- With a second half on the far side, this half grips a water probe beside a frame post. Two pairs hold one probe.
- Datum: the post's axis, in the plane where the halves meet.
- Post: titanium, 38.1 mm in diameter.
- Probe: titanium, 66 mm in diameter, 4.5 kg, parallel to the post with its axis 72 mm away.
- Second half: has one M8 thread square to the joint plane, 29 mm from the post's axis toward the probe. Its face stands 1 mm behind the joint plane.
- Load: 44 N along the post for each pair, in a crane snatch.
- The probe must come off on deck with hand tools, after a year in sea water.
- Six a year.

A plastic clamp cannot corrode or scratch the probe, and six a year do not pay for a mould, so the cap is milled from 20 mm acetal plate. It has two half bores, 38.1 and 66 mm, with 8 mm of wall behind each.

The joint face stands 1 mm back, so the pair closes with a 2 mm gap and the bolt's force goes into the grip. A single 9 mm hole lies in the 20 mm web between the bores. With 2 kN in the bolt, 29/72 of it, or 806 N, lands on the probe. At a friction of 0.2 on both halves that holds 322 N, against 44 N needed.

The back is flat at 41 mm, so the bolt's head sits square, and its corners are cut off at the ends.

The model, in FreeCAD:

```python
"""CTD clamp cap."""

import FreeCAD as App
import Part
from FreeCAD import Vector

POST_D = 38.1
M8_HOLE = 9
CLAMP_T, CLAMP_WALL, CLAMP_GAP = 20, 8, 1
CTD_D = 66
CTD_OFF = 72


def holes(places, diameter):
    """Round holes, as faces to cut from a plate's outline."""
    return [Part.Face(Part.Wire(Part.makeCircle(diameter / 2, Vector(x, y, 0)))) for x, y in places]


def clamp_bolt(diameter, offset):
    return (POST_D / 2 + offset - diameter / 2) / 2


diameter = CTD_D
offset = CTD_OFF
hole = M8_HOLE

post, high, bolt = POST_D / 2 + CLAMP_WALL, diameter / 2 + CLAMP_WALL, clamp_bolt(diameter, offset)
points = [
    (-post, CLAMP_GAP),
    (offset + high, CLAMP_GAP),
    (offset + high, 0.42 * high),
    (offset + 0.42 * high, high),
    (bolt - 10, high),
    (-0.42 * post, post),
    (-post, 0.42 * post),
]
outline = Part.Face(Part.makePolygon([Vector(x, y, 0) for x, y in points + points[:1]]))
outline = outline.cut(holes([(0, 0)], POST_D) + holes([(offset, 0)], diameter))

half = outline.Faces[0].extrude(Vector(0, 0, CLAMP_T))
half.translate(Vector(0, 0, -CLAMP_T / 2))
half = half.cut(Part.makeCylinder(hole / 2, 2 * high, Vector(bolt, 0, 0), Vector(0, 1, 0)))

result = half
Part.show(result)
```
